A drone's light grey ABS shell has a shallow recess on its left shoulder, and this part is the dark trim that fills it.

Seen from above, with x outward and y rearward from the drone's datum, the recess has its corners at (20.2, 15.4), (27.2, 17.8), (26.8, 28) and (20.2, 31.2) mm. Their radii are 0.5, 1.5, 2.5 and 0.5 mm. The floor is flat and 1.6 mm below the rim, and the sides lean outward by 3 degrees.

The trim must not stand above the rim, where it would catch on a bag. It carries nothing but the touch of a hand. Quantity: 100,000 a year.

This is trim in an ABS recess, so dark ABS is the simple choice: it glues to the shell and moves with it in heat. I take the recess's outline and go 0.1 mm inside it all round, so that the piece drops in without forcing.

A plate of 0.9 mm carries eight cross ribs, 0.6 mm high and 1.7 mm apart. Together they make 1.5 mm, which ends 0.1 mm under the rim. The ribs narrow from 1.0 mm at the foot to 0.6 mm at the top, so they leave a plain two-plate mould easily. The underside stays flat and gives the glue the whole floor.

The part in OpenSCAD (millimetres):

```openscad
// Left shoulder insert.

$fn = 96;

PLAY = 0.1;
INSERT = [[20.2, 15.4, 0.5], [27.2, 17.8, 1.5], [26.8, 28, 2.5], [20.2, 31.2, 0.5]];
PLATE = 0.9;
RIB = [[-0.5, 0], [0.5, 0], [0.3, 0.6], [-0.3, 0.6]];
RIBS = 8;
PITCH = 1.7;
eps = 0.01;

function heading(a, b) = atan2(b[1] - a[1], b[0] - a[0]);

// The arc at corner b between a and c, counterclockwise, moved inward by inset.
function corner(a, b, c, inset) =
    let (
        come = heading(a, b),
        turn = (heading(b, c) - come + 360) % 360,
        inward = come + turn / 2 + 90,
        reach = b[2] / cos(turn / 2),
        radius = b[2] - inset,
        steps = ceil($fn * turn / 360)
    )
    [for (i = [0 : steps])
        let (angle = come - 90 + turn * i / steps)
        [b[0] + reach * cos(inward) + radius * cos(angle),
         b[1] + reach * sin(inward) + radius * sin(angle)]];

// The shape through corners [x, y, radius], moved inward by inset.
module outline(points, inset = 0) {
    n = len(points);
    polygon([for (k = [0 : n - 1])
        each corner(points[(k + n - 1) % n], points[k], points[(k + 1) % n], inset)]);
}

module rib() {
    rotate([90, 0, 90])
        linear_extrude(10, center = true)
            union() {
                polygon(RIB);
                // root sunk into the plate
                translate([-0.5, -0.1])
                    square([1, 0.1 + eps / 100]);
            }
}

intersection() {
    linear_extrude(2)
        outline(INSERT, PLAY);
    union() {
        translate([0, 0, -eps])
            linear_extrude(PLATE + eps)
                offset(delta = 1)
                    outline(INSERT, PLAY);
        for (i = [0 : RIBS - 1])
            translate([23.6, 23 + (i - (RIBS - 1) / 2) * PITCH, PLATE])
                rib();
    }
}
```
